An air gripper needs 1,800 of these sliding jaws a year, three to each gripper. Each carries a customer's finger and is moved 5.1 mm outward by a wedge. Sizes are in mm, from the gripper's axis and the slot's floor, with the jaw closed.

- Guide slot, in aluminium: 20 wide before anodising, which takes 0.025 from the width, and 17.5 high, under a plate with a 12.2 window from radius 15.6 outward. Nothing greasy may show in the window.
- Wedge arm: a T-head 12 wide and 2.94 thick on a neck 6.1 wide and 2.83 long. Its outer face meets the floor's plane at radius 20.49 and leans inward at 30° from the axis. The head is 7.9 high, starts 0.4 above the floor and rises 8.8.
- Top fingers: two M4 at radii 20.2 and 34.2; a 5 mm dowel between, 9 proud.
- End fingers, seated at radius 39: two M4 12.5 apart, 7 below the top; two 1/8 in dowels 7 lower.
- Load: 445 N grip; at worst one jaw takes the wedge's whole force along the gripper's axis, 1,320 N closing or 1,399 N opening.
- Greased, indoors.

The wedge must pull this jaw as well as push it, so a T-slot follows the 30° slope through its inner end. The slot is 12.7 × 3 mm with a 6.6 mm throat, behind lips 2.5 mm thick. The nose is cut off at radius 6.7 mm, clear of the other jaws, so above 14.2 mm the lips thin out, to 0.3 mm at the top. They are worst loaded with the jaw open: the head then stands 9.2 to 17.1 mm up, and only 5.8 mm of its length along the slope bears on full lips. When one jaw takes all the pull, each lip carries 1,320 N: 1,320 × 1.7 / (5.8 × 2.5²/6) = 371 MPa, about half the yield of a tempered alloy steel.

That suits 42CrMo4, milled from flat bar, hardened and tempered right through so that the M4 threads stay tough, then ground on its sliding faces.

The section is 19.92 × 17.45 mm, which leaves 0.08 and 0.05 mm of play. Anodising the slot takes 0.025 mm of the first, so the jaw runs with 0.055 mm beside it. At the top the T-slot ends at radius 10.45 mm closed and 15.53 mm open, still under the plate.

Two grease pockets, 0.5 mm deep, lie 5 mm apart in the underside, about one stroke. The dowel holes are slightly under size for a press fit.

The part in CadQuery (millimetres):

```python
"""Jaw."""

import math
import cadquery as cq

SLOPE = 30  # of the wedge, from the axis; greased, the jaws close with 1670 N at friction 0.1 and 1340 N at 0.17
SIN, COS, TAN = (f(math.radians(SLOPE)) for f in (math.sin, math.cos, math.tan))
PLAY, SIDE_PLAY = 0.05, 0.08  # of the wedge in its guides and over the jaws, and beside the jaws; anodising takes 0.025 from slots
SLOT_W, SLOT_H = 20, 17.5
JAW_W, JAW_H = SLOT_W - SIDE_PLAY, SLOT_H - PLAY
JAW_END, JAW_NOSE = 39, 6.7
JAW_EDGE, END_EDGE = 0.4, 0.3
FINGER_X, FINGER_PITCH = 27.2, 14  # finger face on top: a dowel between two M4
FINGER_THREAD = 6
DOWEL_D, DOWEL_L, DOWEL_OUT = 5.01, 16, 9  # ISO 8734 5 m6, pressed to one height on all jaws
END_PITCH, END_ROW = 12.5, 7  # finger face on the end: two M4 above two dowel holes
END_DOWEL_D, END_DOWEL_L, END_DOWEL_OUT = 3.18, 7.94, 2.3  # 1/8 x 5/16 in, ASME B18.8.2
DOWEL_PRESS, END_DOWEL_PRESS = 0.02, 0.013  # 0.4% of each dowel, in a hole ground to IT5
DOWEL_ROOM = 0.5  # under a dowel
DOWEL_SEAT, END_DOWEL_SEAT = DOWEL_L - DOWEL_OUT + DOWEL_ROOM, END_DOWEL_L - END_DOWEL_OUT + DOWEL_ROOM
RAMP_TOP = 4.1  # where the slanted face would meet the jaw's top; the T-slot stays under the plate when open
RAMP_FOOT = RAMP_TOP + JAW_H * TAN
LIP_T, TEE_T, TEE_W, THROAT_W = 2.5, 3, 12.7, 6.6  # slanted T-slot, with the sharp corners that its cutter leaves
GREASE_X, GREASE_L, GREASE_W, GREASE_DEPTH = (24, 29), 15, 3.2, 0.5  # grease pockets in the underside, a stroke apart
TAPS = {3: (2.5, 0.5), 4: (3.3, 0.7), 5: (4.2, 0.8), 6: (5, 1)}
POINT = 0.5 / math.tan(math.radians(70))  # length of a 140 degree drill point, for each mm of diameter
RUN_OUT = 3  # pitches that a blind hole is drilled past its thread
SINK = 0.5  # chamfer of tapped and reamed mouths
REAM_STOCK, REAM_SHORT = 0.2, 0.7  # the drill before a reamer or a grinding point is smaller and goes deeper


def drilled(size, thread):
    """Depth of the tap drill's full diameter under a thread of that length."""
    return thread + RUN_OUT * TAPS[size][1]


def pilot(size):
    return round(size - REAM_STOCK, 1)


def hole(d, depth, sink=0.0, drill=None, drill_depth=None, point=POINT):
    """Cutter down from z = 0: a chamfered mouth, d to depth, perhaps a smaller drill beyond, and the drill's point."""
    outline = [(0, 0), (d / 2 + sink, 0), (d / 2, -sink)] if sink else [(0, 0), (d / 2, 0)]
    outline.append((d / 2, -depth))
    if drill:
        outline += [(drill / 2, -depth), (drill / 2, -drill_depth)]
    outline.append((0, outline[-1][1] - point * (drill or d)))
    return cq.Workplane("XZ").polyline(outline).close().revolve(360, (0, 0, 0), (0, 1, 0))


def tapped(size, thread, sink=SINK):
    return hole(size, thread, sink, TAPS[size][0], drilled(size, thread))


def dowel_hole(size, depth, press=0.0):
    return hole(size - press, depth, SINK, pilot(size), depth + REAM_SHORT)


def ramp(foot, z=0.0):
    """Plane of a wedge slope through x = foot at height z: its x runs up the slope, its z points outward."""
    return cq.Plane(origin=(foot, 0, z), xDir=(-SIN, 0, COS), normal=(COS, 0, SIN))


JAW_RAMP = ramp(RAMP_FOOT)

jaw = (
    cq.Workplane("XY", origin=(JAW_NOSE, 0, 0))
    .box(JAW_END - JAW_NOSE, JAW_W, JAW_H, centered=(False, True, False))
    .edges("|X")
    .chamfer(JAW_EDGE)
    .faces(">X")
    .edges()
    .chamfer(END_EDGE)
)
jaw = jaw.cut(cq.Workplane(JAW_RAMP).rect(3 * JAW_H, 2 * JAW_W).extrude(-JAW_H))

# T-slot for the wedge
jaw = jaw.cut(cq.Workplane(JAW_RAMP).rect(3 * JAW_H, THROAT_W).extrude(LIP_T))
jaw = jaw.cut(cq.Workplane(JAW_RAMP).workplane(offset=LIP_T).rect(3 * JAW_H, TEE_W).extrude(TEE_T))

jaw = jaw.cut(
    cq.Workplane("XY")
    .pushPoints([(x, 0) for x in GREASE_X])
    .slot2D(GREASE_L, GREASE_W, 90)
    .extrude(GREASE_DEPTH)
)

jaw = jaw.cut(dowel_hole(DOWEL_D, DOWEL_SEAT, DOWEL_PRESS).translate((FINGER_X, 0, JAW_H)))
for side in (-1, 1):
    jaw = jaw.cut(tapped(4, FINGER_THREAD).translate((FINGER_X + side * FINGER_PITCH / 2, 0, JAW_H)))

end_tap = tapped(4, FINGER_THREAD).rotate((0, 0, 0), (0, 1, 0), 90)
end_dowel = dowel_hole(END_DOWEL_D, END_DOWEL_SEAT, END_DOWEL_PRESS).rotate((0, 0, 0), (0, 1, 0), 90)
for y in (-END_PITCH / 2, END_PITCH / 2):
    jaw = jaw.cut(end_tap.translate((JAW_END, y, JAW_H - END_ROW)))
    jaw = jaw.cut(end_dowel.translate((JAW_END, y, JAW_H - 2 * END_ROW)))

result = jaw
```
